- Carries a soft tyre on the driven axle of a cat toy, and keeps the axle from sliding out of its bearings. 400,000 a year.
- Datum: the wheel's mid-plane on the axle; outboard is positive.
- Axle: 2 mm steel, its end at +2.5 mm, with a rolled knurl 2.07 mm across.
- Bearing: its end face lies at -2.9 mm; 0.25 mm must stay free.
- Tyre: 5 mm wide, moulded with a 19.2 mm bore that should be stretched by 4 %. In its middle is a groove 0.4 mm deep and 1.8 mm wide at the bore, with 45° flanks.
- Torque: up to 8 mN m, when a paw pins the toy and the motor stalls.
- Load: 40 N radial when a hand leans on the toy.

The axial play has to come out right without a gauge in assembly. The bore is therefore blind: the hub is pressed on until the axle meets its floor at +2.5 mm, and the inner boss then ends at -2.65 mm, 0.25 mm from the bearing.

A 19.2 mm tyre stretched by 4 % needs a 20 mm rim. A bead 0.4 mm high fills the tyre's groove and keeps it from walking off.

ABS, injection moulded, is stiff enough, and its 1.97 mm bore lets the knurl bite. The torque puts 8 N on the knurl's 1 mm radius. A solid disc 5 mm thick would sink as it cools, so the hub is a 1.1 mm rim and a 1.2 mm web with five 1 mm ribs. The mould parts on the crest of the bead.

The part in CadQuery (millimetres):

```python
"""Hub. Z points outward."""

import cadquery as cq

DRAFT = 1
WHEEL_W = 5
TRACK = 30
AXLE_L = 35
AXLE_PRESS_D = 1.97
HUB_D, HUB_L, HUB_BOSS_D, HUB_RIM, HUB_WEB, HUB_RIBS = 20, 5.3, 4.4, 1.1, 1.2, 5
HUB_FLOOR_Z, HUB_CAP = (AXLE_L - TRACK) / 2, 1.2  # the axle's end stops on the floor of the blind bore, which sets the end play
BEAD_H = 0.4
BEAD_W = 1.8
ROOT_R = 0.4  # blend where a web meets a rim or a boss


def boss(z0, z1, d):
    """A drafted boss or cored hole, d across at z0 and narrowing toward z1."""
    plane = cq.Plane(origin=(0, 0, z0), xDir=(1, 0, 0), normal=(0, 0, z1 - z0))
    return cq.Workplane(plane).circle(d / 2).extrude(abs(z1 - z0), taper=DRAFT)


def bore(z0, z1, d, lead_in=0.2):
    """A straight hole from z0 up to z1, with a lead-in at z0."""
    r = d / 2
    return (
        cq.Workplane("XZ")
        .polyline([(0, z0), (r + lead_in, z0), (r, z0 + lead_in), (r, z1), (0, z1)])
        .close()
        .revolve(360, (0, 0, 0), (0, 1, 0))
    )


def bead_profile(r):
    return [(r, -BEAD_W / 2), (r + BEAD_H, BEAD_H - BEAD_W / 2), (r + BEAD_H, BEAD_W / 2 - BEAD_H), (r, BEAD_W / 2)]


def beaded_rim(d, width):
    r, half, lead_in = d / 2, width / 2, 0.2
    return (
        cq.Workplane("XZ")
        .polyline([(0, -half), (r - lead_in, -half), (r, lead_in - half), *bead_profile(r), (r, half - lead_in), (r - lead_in, half), (0, half)])
        .close()
        .revolve(360, (0, 0, 0), (0, 1, 0))
    )


inside = HUB_D / 2 - HUB_RIM
hub = beaded_rim(HUB_D, WHEEL_W)
for way, end in ((-1, -HUB_L / 2), (1, HUB_FLOOR_Z + HUB_CAP)):
    hub = hub.cut(boss(way * WHEEL_W / 2, way * HUB_WEB / 2, 2 * inside))
    hub = hub.union(boss(0, end, HUB_BOSS_D))
hub = (
    hub.edges("%CIRCLE")
    .filter(lambda edge: abs(abs(edge.Center().z) - HUB_WEB / 2) < 1e-5)
    .fillet(ROOT_R)
)

ribs = (
    cq.Workplane("XY")
    .polarArray((inside + HUB_BOSS_D / 2) / 2, 0, 360, HUB_RIBS)
    .box(inside - HUB_BOSS_D / 2 + 0.6, 1, WHEEL_W - 1)
)
hub = hub.union(ribs).cut(bore(-HUB_L / 2, HUB_FLOOR_Z, AXLE_PRESS_D))

result = hub
```
